On a reach truck, two upright side plates tilt the forks about a level pivot shaft, and this bar joins their tops and catches a load that leans back. The plates' inner faces are 690 mm apart. Each brings three countersunk M10 screws that reach 20 mm in, 83 mm ahead of the pivot's axis: 41 and 4 mm below it and 119 mm above. A leaning load may press with 3.5 kN in the middle. Fork hooks slide sideways in front, with their backs 109 mm ahead of the axis. Behind, fixed corners reach up to 53 mm ahead of the axis as the frame tilts. Bearing cheeks slide below, up to 80 mm under the axis. Temperature -25 °C; 150 a year.

Hooks in front and fixed corners behind leave 56 mm for the bar, and both must stay clear. A flat bar 20 mm thick fits, with 16 mm to the hooks and 20 mm to the corners.

Pressed in the middle with 3.5 kN, it bends with 3.5 x 0.69 / 4 = 0.6 kNm. At 200 mm high it has 13.3 cm³ that way, so 45 MPa in S355. The height also gives cartons a broad face to lean on, and edge-on it makes a stiff link that keeps the side plates square. Its lower edge stays 24 mm above the sliding cheeks.

The bar is sawn to 690 mm, and the ends are faced square because they must fit between plates that the pivot shaft already holds apart, and the screws draw the plates against them. Three M10 threads, 24 mm deep, go into each end at mid-thickness, with 5 mm of steel on either side. Screwed rather than welded, it comes out when the forks' slide needs work.

The model, in build123d:

```python
"""Backrest bar, placed as on the truck: the forks point to -x, z is up, and the pivot's axis runs along y at x = 245, z = 1176."""

from build123d import *

LEFT, RIGHT = -1, 1
SIDES = (LEFT, RIGHT)
UP = (0, 0, 1)
AFT = (1, 0, 0)
PITCH = {3: 0.5, 4: 0.7, 5: 0.8, 6: 1, 8: 1.25, 10: 1.5, 12: 1.75, 14: 2, 16: 2, 20: 2.5, 24: 3}
TILT_SIDE_Y, TILT_SIDE_T = 365, 20
BACKREST_X, BACKREST_T, BACKREST_Z = 162, 20, (1120, 1320)
BACKREST_SCREWS = [(BACKREST_X, z) for z in (1135, 1172, 1295)]


def at(x, y, z, way=UP):
    """A place whose z axis points out of the work."""
    way = Vector(way).normalized()
    return Plane((x, y, z), x_dir=(0, 1, 0) if abs(way.X) > 0.99 else Vector(AFT) - way * way.X, z_dir=way).location


def out(side):
    return (0, side, 0)


def flank(y, points, side=RIGHT, facing=1):
    """Places (x, z) on a side face."""
    return [at(x, side * y, z, out(side * facing)) for x, z in points]


def flanks(y, points, facing=1):
    return [place for side in SIDES for place in flank(y, points, side, facing)]


def outline(plane, points, r=0):
    """A closed outline with rounded corners; a third number gives a corner its own radius."""
    with BuildSketch(plane) as sketch:
        with BuildLine():
            Polyline(*(p[:2] for p in points), close=True)
        make_face()
        for p in points:
            if radius := (p[2] if len(p) > 2 else r):
                fillet(sketch.vertices().sort_by_distance((*p[:2], 0))[0], radius)
    return sketch.sketch


def rect(plane, u0, u1, v0, v1, r=0):
    return outline(plane, ((u0, v0), (u1, v0), (u1, v1), (u0, v1)), r)


def level(z=0):
    return Plane.XY.offset(z)


def block(x0, x1, y0, y1, z0, z1, r=0, mode=Mode.ADD):
    extrude(rect(level(z0), x0, x1, y0, y1, r), z1 - z0, dir=UP, mode=mode)


def post(d, z0, z1, *places, mode=Mode.ADD):
    """Round bosses from z0 to z1 along the places' axes."""
    with Locations(*(p * Pos(0, 0, (z0 + z1) / 2) for p in places or [Pos()])):
        Cylinder(d / 2, abs(z1 - z0), mode=mode)


def holes(d, depth, *places):
    post(d, -depth, 0, *places, mode=Mode.SUBTRACT)


def taps(d, depth, *places):
    """Blind threads, with the core hole three pitches deeper."""
    holes(d, depth, *places)
    holes(round((d - PITCH[d]) * 20) / 20, depth + 3 * PITCH[d], *places)


y = TILT_SIDE_Y - TILT_SIDE_T
with BuildPart() as part:
    block(BACKREST_X - BACKREST_T / 2, BACKREST_X + BACKREST_T / 2, -y, y, *BACKREST_Z)
    taps(10, 24, *flanks(y, BACKREST_SCREWS))

result = part.part
```
